To open a 6 A breaker pole, a lever on a 2 mm pin drops 27° with the live contact arm, even if the handle is held. In mm from that pin, pole closed, with angles from upright toward the front: a 1.5 mm wire link pushes with 9 N toward 219° at radius 9, 108°, and a latch prop beneath it may take only about 4 N; the copper arm, 2 thick and bored 4.6, turns from +7° to -2° on the lever, pressed rearward by a 4 mm spring, 6 long, at (-8.5, 2); beside it the trip lever, bored 4.55, turns 11° against a return spring, which hooks on just beyond it at radius 7.5, 240°; the opening spring hooks on at radius 7.5, 240°, on the other side; and the case's stop meets the lever at (-9.2, 10). Bosses leave 12 mm along the pin, and 3,000 are needed a year.

The arm is live and the link is bare metal, so the lever between them is moulded in PA6-GF30, which insulates and is stiff. Arm and trip lever turn on its sleeve, about 4.4 mm in diameter, and the sleeve turns on the pin in a 2.1 mm bore. The link bears on one wall of a slot, set at 63° to its push. That wall takes most of the load and leaves 9 x cos 63° = 4 N for the prop. When the prop turns away, the link slides down the slot and the lever falls, whatever the handle does. A cap reaches over the arm's tail to hold the spring, and its 2 mm roof also meets the case's stop. One post limits the trip lever's turn and holds its return spring on one side of the plate, and takes the opening spring on the other; a second peg stops the arm after 7°. The mould parts at the plate's inner face, so no slide is needed.

CAD program (CadQuery, mm):

```python
"""Contact lever."""

import math
import cadquery as cq

DRAFT = 0.5
PLAY = 0.2
PIVOT_PLAY = 0.1
HANDLE_Z = 62
HANDLE_THROW = 40
POLE_PIN = 2
HUB_D = 4.4
HUB_END = 5.9
SPRING_PEG = 2
CRANK_R = 5.8
CRANK_ANGLE = 236
LINK_L = 9.3
LINK_WIRE = 1.5
LEVER_AT = (-10, 46)
LEVER_R = 9
LEVER_X = (1.1, 3.4)
SEAT_ANGLE, SEAT_L, ESCAPE_ANGLE, ESCAPE_L, RESET_ANGLE, RESET_L = 282, 0.6, 252, 4.4, 90, 2.4  # walls of the link's slot
ARM_SEAT = (-8.5, 2)
ARM_WIPE = 7
ARM_SPRING_FITTED = 6


def polar(r, angle, about=(0, 0)):
    a = math.radians(angle)
    return about[0] + r * math.cos(a), about[1] + r * math.sin(a)


def crank_pin(on):
    return polar(CRANK_R, CRANK_ANGLE - on * HANDLE_THROW, (0, HANDLE_Z))


def link_angle(on):
    """Where the latched link meets the contact lever, seen from the lever's pin."""
    pin = crank_pin(on)
    y, z = pin[0] - LEVER_AT[0], pin[1] - LEVER_AT[1]
    length = math.hypot(y, z)
    return math.degrees(math.atan2(z, y) + math.acos((length ** 2 + LEVER_R ** 2 - LINK_L ** 2) / (2 * length * LEVER_R)))


LEVER_POST = polar(7.5, 240)
LEVER_CAP = ARM_SEAT[1] + ARM_SPRING_FITTED + 2


def link_slot():
    """The link presses on the seat, escapes over the knee below it, and is drawn up again along the opposite wall."""
    knee, w = polar(SEAT_L, SEAT_ANGLE, polar(LINK_WIRE / 2, SEAT_ANGLE - 90, polar(LEVER_R, link_angle(1)))), LINK_WIRE + PLAY
    across, foot = polar(w, (SEAT_ANGLE + ESCAPE_ANGLE) / 2 + 90, knee), polar(ESCAPE_L, ESCAPE_ANGLE, knee)
    return [polar(-RESET_L, SEAT_ANGLE, knee), knee, foot, polar(w, ESCAPE_ANGLE + 90, foot), across, polar(RESET_L, RESET_ANGLE, across)]


def make_contact_lever():
    """Contact arm and trip lever turn on its sleeve. The cap over the arm's spring meets the case's stop at OFF."""
    (inner, outer), (u, v), top = LEVER_X, ARM_SEAT, LEVER_CAP + 1.4
    roof = v + ARM_SPRING_FITTED
    stop = polar(-1 - SPRING_PEG / 2, ARM_WIPE + 90, polar(-6.5, ARM_WIPE))
    thickness = outer - inner
    slope = math.tan(math.radians(DRAFT))
    side = cq.Workplane("YZ", origin=(inner, 0, 0))

    # plate with the link's slot
    disc = cq.Workplane(cq.Plane(origin=(inner, 0, 0), xDir=(0, 0, 1), normal=(1, 0, 0))).circle(4).extrude(thickness)
    sector = (
        side.moveTo(0, 0)
        .lineTo(*polar(8.7, 190))
        .threePointArc(polar(8.7, 220), polar(8.7, 250))
        .close()
        .extrude(thickness)
    )
    arm = side.polyline([
        (3.5, 0), (-0.3, top), (u + 3.5, top), (u + 0.9, LEVER_CAP), (u - 2, LEVER_CAP),
        (u - 2, roof), (u + 2.3, roof), (u + 2.3, 2), (-3, -1),
    ]).close().extrude(thickness)
    slot = side.polyline(link_slot()).close().extrude(thickness)
    plate = arm.union(disc).union(sector).cut(slot)

    # the corner between disc and sector stays sharp, the cap's end has a larger radius
    sharp = polar(4, 190)
    plate = (
        plate.edges("|X")
        .filter(lambda e: e.Center().y > u - 1 and math.dist((e.Center().y, e.Center().z), sharp) > 0.1)
        .fillet(0.4)
    )
    plate = plate.edges("|X").edges("<Y").fillet(0.8)

    # sleeve and spring post, drafted toward their ends
    hub = cq.Workplane("XY").polyline([
        (-HUB_END, 0),
        (-HUB_END, HUB_D / 2 + 0.03 - (HUB_END + inner) * slope),
        (inner, HUB_D / 2 + 0.03),
        (outer, HUB_D / 2),
        (HUB_END, HUB_D / 2 - (HUB_END - outer) * slope),
        (HUB_END, 0),
    ]).close().revolve(360, (0, 0, 0), (1, 0, 0))
    post_end = -HUB_END - 1.3
    post = cq.Workplane("XY", origin=(0, *LEVER_POST)).polyline([
        (post_end, 0),
        (post_end, SPRING_PEG / 2 + 0.07 - (inner - post_end) * slope),
        (inner, SPRING_PEG / 2 + 0.07),
        (outer, SPRING_PEG / 2),
        (outer + 1.6, SPRING_PEG / 2),
        (outer + 1.6, 0),
    ]).close().revolve(360, (0, 0, 0), (1, 0, 0))

    # arm stop, spring peg and cap
    stop_pin = side.moveTo(*stop).circle(SPRING_PEG / 2).extrude(-2 * inner)
    spring_peg = side.moveTo(u, roof).rect(1.8, 2).extrude(-2 * inner)
    cap = (
        side.moveTo(u + 0.15, (roof + LEVER_CAP) / 2)
        .rect(4.3, LEVER_CAP - roof)
        .extrude(-1.9 - inner)
        .edges("|X")
        .fillet(0.8)
    )

    bore = cq.Workplane("YZ").circle((POLE_PIN + PIVOT_PLAY) / 2).extrude(HUB_END, both=True)
    return plate.union(hub).union(post).union(stop_pin).union(cap).union(spring_peg).cut(bore)


result = make_contact_lever()
```
